- Closes the open end of an encoder's barrel and leads the encoder's cable out sideways.
- Datum: the barrel's rim. The barrel is 28 mm outside, with a 22 mm bore that is 8.5 mm deep to the encoder's back.
- A 3 mm cable starts from a 2 mm stub at the middle of that back and must bend through 90 degrees.
- It leaves through an M6 x 1 gland with 5 mm of thread and an 8.5 mm body.
- Two dog-point screws in the barrel, points 2 mm thick, sit 5.6 mm below the rim. Seen from outside, they are 37 and 157 degrees clockwise from the cable's exit. Thread locker seals their threads.
- Jets of water. It is pushed on with the cable already threaded, so it can't be screwed round.
- 20 a year.

Because it has to go straight in, the cap seals on an O-ring, 20.5 x 1 mm, and not on a thread. The ring's groove is 20.5 mm across in a 22 mm bore, which leaves 0.75 mm for a 1 mm cord, a squeeze of 25%.

The spigot is 8 mm long and stops 0.5 mm short of the encoder. Two 2.1 mm holes in it take the dog points, which set the cable's direction and keep the cap on. The screws come in behind the O-ring, so there it is their thread locker that keeps the water out.

The head is 28 mm across, like the barrel, and 16 mm long. A 16 mm hollow up to a 3 mm end wall gives the cable room to turn.

The gland sits 7 mm above the rim. A 10 mm flat, milled 1 mm deep, seats it squarely and leaves 5 mm of wall for its thread. The rest is turned from 6061 bar.

The model, in FreeCAD:

```python
"""Encoder cap. Pushed straight in over its O-ring, with the lead already through the gland's port. Two dog points clock it and keep it.
The barrel's rim is at z = 25, with the spigot below it, and the cable leaves toward +x."""

import math

import FreeCAD as App
import Part
from FreeCAD import Vector

BARREL_D = 28
BARREL_L = 25
CAP_L = 16
CAP_GLAND_LEAN = 38
CAP_SPIGOT, CAP_RING, CAP_GROOVE = (22, 8), (20.5, 1), (22.2, 23.6)  # the O-ring is squeezed by 25%
CAP_SCREW_Z, CAP_SCREW_ANGLES, CAP_DOG = 19.4, (75, 195), (3, 5)
DOG_D = {3: 2, 4: 2.5}

CAP_TURN = -90 - CAP_GLAND_LEAN
CAP_PORT = Vector(BARREL_D / 2 - 1, 0, BARREL_L + CAP_L / 2 - 1)


def section(*corners):
    """Half the section of a round piece, through corners (radius, z)."""
    points = [Vector(r, 0, z) for r, z in corners]
    return Part.Face(Part.makePolygon(points + points[:1]))


def drilled(shape, place, direction, d, depth):
    return shape.cut(Part.makeCylinder(d / 2, depth, place, direction))


spigot, end = CAP_SPIGOT[0] - 0.05, BARREL_L - CAP_SPIGOT[1]
top = BARREL_L + CAP_L
lead = 0.25

cap = section(
    (0, end),
    (spigot / 2 - lead, end),
    (spigot / 2, end + lead),
    (spigot / 2, CAP_GROOVE[0] - lead),
    (spigot / 2 - lead, CAP_GROOVE[0]),
    (CAP_RING[0] / 2, CAP_GROOVE[0]),
    (CAP_RING[0] / 2, CAP_GROOVE[1]),
    (spigot / 2 - lead, CAP_GROOVE[1]),
    (spigot / 2, CAP_GROOVE[1] + lead),
    (spigot / 2, BARREL_L),
    (BARREL_D / 2 - lead, BARREL_L),
    (BARREL_D / 2, BARREL_L + lead),
    (BARREL_D / 2, top - lead),
    (BARREL_D / 2 - lead, top),
    (0, top),
).revolve(Vector(0, 0, 0), Vector(0, 0, 1), 360)

cap = drilled(cap, Vector(0, 0, end), Vector(0, 0, 1), 16, top - end - 3)
cap = drilled(cap, CAP_PORT + Vector(2, 0, 0), Vector(-1, 0, 0), 10, 2)
cap = drilled(cap, CAP_PORT, Vector(-1, 0, 0), 6, 7)
for angle in CAP_SCREW_ANGLES:
    turn = math.radians(angle - CAP_TURN)
    out = Vector(math.cos(turn), math.sin(turn), 0)
    place = out * (BARREL_D / 2) + Vector(0, 0, CAP_SCREW_Z)
    cap = drilled(cap, place, out * -1, DOG_D[CAP_DOG[0]] + 0.1, BARREL_D / 4)

result = cap
Part.show(result)
```
